A swinging arm on our lifting trolley has to stop dead at 45 degrees each way. Its hub carries a flat-sided lug, 32 mm wide and 20 mm thick, that sweeps 1 mm above a 12 mm steel plate. The stops stand on that plate in 12 mm holes, 46 mm to each side of the swivel's axis and 10.6 mm forward of it. At the end of its swing, the lug's flank lies 9 mm from the hole's centre. A fitter may run a load into the stop with 200 N at 600 mm, and the lug meets it 40 mm out: 3 kN. The underside of the plate must stay flat. Two per trolley, 40 a year.

The lug's flank ends 9 mm from the hole's centre, so the stop is a round pin 18 mm across. Being round, it needs no setting when it is welded.

It stands 16 mm high and faces most of the lug's 20 mm thickness. Below, an 11.6 mm stub enters the plate for 8 mm, which leaves 4 mm of the hole to be filled by a plug weld from underneath and dressed flat. The 18 mm shoulder rests on the plate and carries the tipping: 3 kN at half height is about 25 N m, which pulls on the stub with some 3 kN, under 30 MPa.

S355 bar is turned in one small piece, with half-millimetre chamfers at both ends.

CAD program (CadQuery, mm):

```python
"""Stop pin. Stands on the clevis plate, plug-welded from below; the stop lug meets it at the end of the arm's swing."""

import cadquery as cq

WELD_PLAY = 0.4  # play of a piece that is welded into a hole
LEAD = 0.5  # lead-in chamfer
STOP_PIN_D = 18
STOP_PIN_H = 16
STOP_PIN_HOLE = 12
STOP_PIN_STUB = 8

pin = (
    cq.Workplane("XY")
    .circle(STOP_PIN_D / 2)
    .extrude(STOP_PIN_H)
    .union(
        cq.Workplane("XY")
        .circle((STOP_PIN_HOLE - WELD_PLAY) / 2)
        .extrude(-STOP_PIN_STUB)
    )
    .faces("<Z or >Z")
    .edges()
    .chamfer(LEAD)
)

result = pin
```
